A dark band closes the gap in a toy quadcopter's nose, between the chin below and the hood above, and gives the craft its face with two eyes. Measure from the centre plane, up from the chin's flat rim, and forward from the front wall of a groove in the chin. The groove is 1.3 mm wide and its floor lies 2.3 mm below the rim. It runs 7 mm to either side of the centre plane, is open at both ends, and its walls stop 0.3 mm below the rim. The chin's rim stands 5.6 mm forward at the centre and curves back to about 1 mm behind the datum at 21 mm to the side; the hood's edge, 7.3 mm up, runs from 12.3 mm to about 1.7 mm forward. The hood's opening is 47.4 mm wide up to 0.5 mm above the rim and narrows evenly to 42.8 mm at its top. The hood is lowered on last. Light knocks are the only load, and 60,000 are needed a year.

The chin and hood lie directly below and above this piece, so it needs no screw: one tongue in the chin's groove places it fore and aft, the sides of the hood's opening centre it with about 0.2 mm of play each way, and the hood traps it.

It is injection-moulded in black ABS, which gives the colour without paint. The face leans forward about 6 mm from bottom to top to join the two rims. Its back is the same surface moved 2.4 mm rearward, so that the mould can open straight along the craft. At the eyes the face is turned about 44° from the mould's opening, and a steep rim round each dish, 0.25 mm deep, would undercut by about 0.2 mm. So the rim is a single slope at 40° to the face, from a radius of 2.8 mm at 0.55 mm deep to 3.45 mm at the face, which leaves about 6° of draft. The shelf behind the face enters the leaning back by at least 0.13 mm. If it started 0.3 mm further back, it would stop up to 0.17 mm short at the centre and leave a crevice that neither half of the mould can form.

The tongue is 12 mm wide and 1.1 mm thick, which leaves 0.2 mm of play in the groove. It hangs from a short shelf behind the face and ends 0.1 mm above the groove's floor. The top edge stays 0.1 mm under the hood, so closing the body doesn't bend the band. The foot is 47 mm wide, since one of 45 mm would leave a slit of 1.2 mm at each lower corner of the hood's opening. From 0.5 mm above the rim the sides run straight to the top corners, as the opening's do. The eyes are round dishes 17.4 mm from the centre, at most 0.75 mm deep, to keep wall behind them.

The part in CadQuery (millimetres):

```python
"""Visor. The chin's rim is at z = 40, the front wall of its groove at y = -66.7 and the centre plane at x = 0; forward is -y."""

import cadquery as cq

WALL = 1.2  # shells
SEAM_Z = 40
CHIN_Z = 36.5
HOOD_SIDE = [(19.5, -11), (26.7, -25), (26.7, -44)]
HOOD_NOSE = [(25.5, -62), (21.2, -68.5), (16.6, -73.6), (9, -77.9), (0, -79.2)]
CHIN_NOSE = [(25.5, -62), (21.8, -66.6), (16.4, -70.2), (8.6, -72.8), (0, -73.6)]
VISOR = dict(half=21.4, top=47.3, eye_x=17.4, eye_z=43.7, tongue=6, tongue_y=-66.6)


def both_sides(points):
    """Half an outline and its mirror image about x = 0."""
    return [*points, *((-x, v) for x, v in reversed(points) if x)]


def inset(points, by):
    """A clockwise outline moved inward."""
    moved = []
    for a, b, c in zip(points[-1:] + points[:-1], points, points[1:] + points[:1]):
        u, v = (cq.Vector(q[1] - p[1], p[0] - q[0]).normalized() for p, q in ((a, b), (b, c)))
        shift = (u + v) * (by / (1 + u.dot(v)))
        moved.append((b[0] + shift.x, b[1] + shift.y))
    return moved


def hood_plan(nose, z, by):
    """The outline of the hood or the chin at a height, moved inward."""
    points = inset(both_sides(HOOD_SIDE + nose), by)
    n = len(HOOD_SIDE)
    return (
        cq.Workplane("XY", origin=(0, 0, z))
        .polyline(points[-n - 1:] + points[:n + 1])
        .spline(points[n:-n])
        .close()
        .val()
    )


half, tongue, y = VISOR["half"], VISOR["tongue"], VISOR["tongue_y"]
low, top = CHIN_Z + WALL + 0.1, SEAM_Z + 1.2

# the solid behind the visor's face, which leans out from the chin to the hood's rim
body = cq.Workplane(
    obj=cq.Solid.makeLoft(
        [hood_plan(CHIN_NOSE, SEAM_Z + 0.05, 1.3), hood_plan(HOOD_NOSE, VISOR["top"] - 0.05, 0.7)], True
    )
)

# the eye sits square on the face
sight = cq.Edge.makeLine(
    cq.Vector(VISOR["eye_x"], -90, VISOR["eye_z"]), cq.Vector(VISOR["eye_x"], -50, VISOR["eye_z"])
)
spot = min(sight.intersect(body.val()).Vertices(), key=lambda v: v.Center().y).Center()
normal = body.faces("<Y").val().normalAt(spot)

# the dish's rim slopes at 40 degrees to the face, so that it leaves the mould along y
dish = (
    cq.Workplane("XZ")
    .polyline([(0, -0.2), (1, -0.35), (1.7, -0.75), (2.6, -0.45), (2.8, -0.55), (4.4, 0.8), (0, 0.8)])
    .close()
    .revolve(360, (0, 0, 0), (0, 1, 0))
)
eye = cq.Workplane(obj=dish.val().moved(cq.Plane(spot, normal=normal).location))

front = (
    cq.Workplane("XZ", origin=(0, -60, 0))
    .polyline(both_sides([
        (half + 2.1, SEAM_Z + 0.1),
        (half + 2.1, SEAM_Z + 0.5),
        (half - 0.15, VISOR["top"] - 0.1),
    ]))
    .close()
    .extrude(30)
)

# the shelf starts inside the leaning back, so that no crevice is left
shelf = (
    cq.Workplane("XZ", origin=(0, y + 1.1, 0))
    .polyline(both_sides([(tongue, SEAM_Z + 0.1), (tongue, top)]))
    .close()
    .workplane(offset=5.6)
    .polyline(both_sides([(tongue + 0.1, SEAM_Z + 0.1), (tongue + 0.1, top + 0.1)]))
    .close()
    .loft(ruled=True)
)
tab = (
    cq.Workplane("XY")
    .box(2 * tongue, 1.1, top - 0.3 - low, centered=(True, False, False))
    .translate((0, y, low))
)
relief = (
    cq.Workplane("YZ")
    .polyline([(y, SEAM_Z + 0.1), (y - 8, SEAM_Z + 0.23), (y - 8, low), (y, low)])
    .close()
    .extrude(tongue, both=True)
)

result = (
    body.intersect(front)
    .cut(eye)
    .cut(eye.mirror("YZ"))
    .cut(body.translate((0, 2.4, 0)))
    .union(shelf)
    .union(tab)
    .cut(relief)
)
```
